- Rear upright of a rabbit hutch's left side frame, standing outdoors; 5,000 a year. Heights are from its foot, depths from its rear edge.
- The frame is 814 high. Its top and bottom rails are 35 × 18 mm, mitred at 45°. Their 6 mm tenons reach to 9 mm from the rear edge and lie 9 to 27 mm from the post's ends.
- A middle rail's tenon, 6 thick and 18 long, enters at 410 to 420; its root radius reaches 423.5.
- Loose wall boards, 9 thick, enter the front edge by 7.5 mm, from 27 up to 410.
- Back panels, 18 thick, lie on the rear edge. Their 3.5 × 40 screws come at 48, 379, 475 and 766; 6 mm dowels project 18 mm at 213.5 and 620.5.
- A tray runner, 18 thick, lies on the inner face. Its 3.5 × 32 screw at 362.5, 17.5 deep, carries up to 80 N.

The post is a frame member first, so it takes the rails' 35 × 18 mm section and their mitres. It is spruce, sawn from planed strip, routed, jig-drilled and stained.

The 35 mm width is shared out from both edges. Panel screws reach 22 mm in from the rear and get 23 mm pilot holes. The board groove is 8 mm deep from the front, which leaves 4 mm of wood between them. The groove is 9.5 mm wide, so a 9 mm board slides, and it leaves lips of 4.25 mm. Its full width runs up to 410 mm, the highest that the boards reach.

The middle rail's mortise starts there. It is 6.2 mm wide and 19 mm deep, 1 mm deeper than the tenon, so the shoulder closes first. The dowel holes are also 1 mm over-deep.

The runner's pilot enters the inner face for 15 mm and leaves 3 mm of the post's thickness, so no screw point shows outside.

CAD program (FreeCAD, mm):

```python
"""Back left post. It lies along x, with its foot at x = -EAVES / 2, its rear edge at z = 0 and its inner face toward -y."""

import FreeCAD as App
import Part
from FreeCAD import Vector

EAVES = 814
FLOOR, SILL = 380, 427  # lower and upper edge of the tray's slot
BAR, THICK = 35, 18  # section of all frames; edges that sanding eases are drawn sharp
STOREY = EAVES - SILL
FIT, RELIEF = 0.2, 1  # play across and along a joint
SLIP = 0.5  # play of a board or sheet in its groove
TENON, TENON_SIZE, TENON_ROOT = 6, 18, 3.5  # thickness, width and length, root radius
RAIL_TENON = 21  # width on a side's middle rail, before the groove is cut
GROOVE, TOP_GROOVE = 8, 18  # depth; the deep one is over a stack of floating boards
SEAT, TOP_SEAT = BAR - GROOVE, BAR - TOP_GROOVE  # from a frame's outer edge to the floor of its groove
HAUNCH = SEAT - TENON_SIZE
DOWEL = 6
DOWEL_LENGTH = 30
DOWEL_IN_FACE = 12
SCREW_FROM_END = 48
PANEL_SCREW = (3.5, 40)
FRAME_SCREW = (3.5, 32)
PILOT = {2.5: 1.7, 3: 2, 3.5: 2.4}
BOARD = 9
BOTH = (-1, 1)


def slot(start, end, width, floor):
    """A round-ended slot in a bar's inner edge."""
    r = width / 2
    a, b = Vector(start, -r, floor), Vector(end, -r, floor)
    c, d = Vector(end, r, floor), Vector(start, r, floor)
    outline = Part.Wire([
        Part.LineSegment(a, b).toShape(),
        Part.Arc(b, Vector(end + r, 0, floor), c).toShape(),
        Part.LineSegment(c, d).toShape(),
        Part.Arc(d, Vector(start - r, 0, floor), a).toShape(),
    ])
    return Part.Face(outline).extrude(Vector(0, 0, BAR))


def mitre_mortises(length):
    long = SEAT + RELIEF
    return [(x, x + long, TENON + FIT, HAUNCH - RELIEF) for x in (-length / 2, length / 2 - long)]


def mitred_bar(length):
    corners = [(-length / 2, 0), (length / 2, 0), (length / 2 - BAR, BAR), (BAR - length / 2, BAR)]
    points = [Vector(x, -THICK / 2, z) for x, z in corners]
    outline = Part.makePolygon(points + points[:1])
    return Part.Face(outline).extrude(Vector(0, THICK, 0))


def mortised(length, *slots):
    """A bar with a mortise in each mitre."""
    piece = mitred_bar(length)
    for sizes in (*mitre_mortises(length), *slots):
        piece = piece.cut(slot(*sizes))
    return piece


RAIL_MORTISE = [SILL - EAVES / 2 - z for z in (TOP_SEAT, (BAR - RAIL_TENON) / 2 - TENON_ROOT)]  # takes the middle rail
POST_SLOTS = (
    (-EAVES / 2, SILL - TOP_SEAT - EAVES / 2, BOARD + SLIP, SEAT),
    (*RAIL_MORTISE, TENON + FIT, BAR - TENON_SIZE - RELIEF),
)
lower_panel = SILL
inside = -1

piece = mortised(EAVES, *POST_SLOTS)
for middle, length in ((lower_panel - EAVES) / 2, lower_panel), (SILL / 2, STOREY):
    for s in BOTH:
        pilot = Part.makeCylinder(
            PILOT[PANEL_SCREW[0]] / 2,
            PANEL_SCREW[1] - THICK + RELIEF,
            Vector(middle + s * (length / 2 - SCREW_FROM_END), 0, 0),
        )
        piece = piece.cut(pilot)
    dowel_hole = Part.makeCylinder(DOWEL / 2, DOWEL_LENGTH - DOWEL_IN_FACE + RELIEF, Vector(middle, 0, 0))
    piece = piece.cut(dowel_hole)

frame_pilot = Part.makeCylinder(
    PILOT[FRAME_SCREW[0]] / 2,
    FRAME_SCREW[1] - THICK + RELIEF,
    Vector(FLOOR - (BAR + EAVES) / 2, inside * THICK / 2, BAR / 2),
    Vector(0, -inside, 0),
)

result = piece.cut(frame_pilot).removeSplitter()
Part.show(result)
```
